- Holds the outer end of a drone's arm tube down in the saddle of its motor mount. A pin in the saddle already stops the tube turning and sliding.
- Tube: carbon with a glass outer ply, 20 mm outside, 1 mm wall. Datum: its axis, and the saddle's middle along it.
- Saddle: 16 mm long, its top face 0.15 mm below the axis, with M3 threads 13.5 mm to each side and 3.5 mm fore and aft.
- Screws: M3 x 14, button heads 1.65 mm high, tightened to 0.3 N m with medium thread locker.
- A cover's roof lies 12.5 mm above the axis. Its sides stand 17 mm out at 7 mm height.
- Load: 18 N of thrust, 63 mm outboard of the saddle's middle.
- Outdoors, with steady vibration. 240 a year.

Thrust tries to nod the mount on the tube with 18 x 63 = 1,130 N mm. Over the 7 mm between the screw rows that is 162 N, or 81 N a screw. At 0.3 N m an M3 screw pulls with roughly 500 N, so the joint stays shut, and the thread locker keeps vibration from backing the screws out.

I mill the cap from 6061-T6, since a printed one would creep under that pull, and have it anodised. That and the tube's glass ply keep the aluminium from corroding against the carbon. It is as long as the saddle, 16 mm, and bored 20.05 mm. Its faces stop 0.15 mm short of the axis, which leaves a 0.3 mm gap to the saddle, so the screws squeeze the tube and not metal on metal.

The back is 12 mm above the axis, 0.5 mm under the roof, and leaves 2 mm of metal over the tube. It slopes down on both sides from an 8 mm flat. Flat steps at 7.5 mm seat the screw heads under the cover, and leave about 6 mm of thread in the saddle.

CAD program (CadQuery, mm):

```python
"""Motor cap, drawn upside down: its back, which is on top when fitted, points to -z."""

import cadquery as cq

M3_CLEAR = 3.4
CLAMP_W = 33
CLAMP_H = 12
CLAMP_BORE = 20.05
CLAMP_GAP = 0.3
CLAMP_PITCH = 27
TIP_CLAMP_T = 16
CLAMP_STEP = 10.4
CLAMP_CROWN = 4
CAP_EAR = 7.5
CAP_SCREWS = (-3.5, 3.5)


def closed(half):
    """The outline of which this is the +x half."""
    return half + [(-x, y) for x, y in reversed(half)]


length = TIP_CLAMP_T
screws = CAP_SCREWS
ear = CAP_EAR
w = CLAMP_W / 2

profile = closed([(w, -CLAMP_GAP / 2), (w, -ear), (CLAMP_CROWN, -CLAMP_H)])
body = cq.Workplane("YZ").polyline(profile).close().extrude(length / 2, both=True)
bore = cq.Workplane("YZ").circle(CLAMP_BORE / 2).extrude(length, both=True)

holes = (
    cq.Workplane("XY")
    .pushPoints([(x, s * CLAMP_PITCH / 2) for s in (-1, 1) for x in screws])
    .circle(M3_CLEAR / 2)
    .extrude(-CLAMP_H)
)

steps = (
    cq.Workplane("XY")
    .workplane(offset=-ear)
    .pushPoints([(0, s * (CLAMP_STEP + 4)) for s in (-1, 1)])
    .rect(length, 8)
    .extrude(-CLAMP_H)
)

result = body.cut(bore).cut(holes).cut(steps)
```
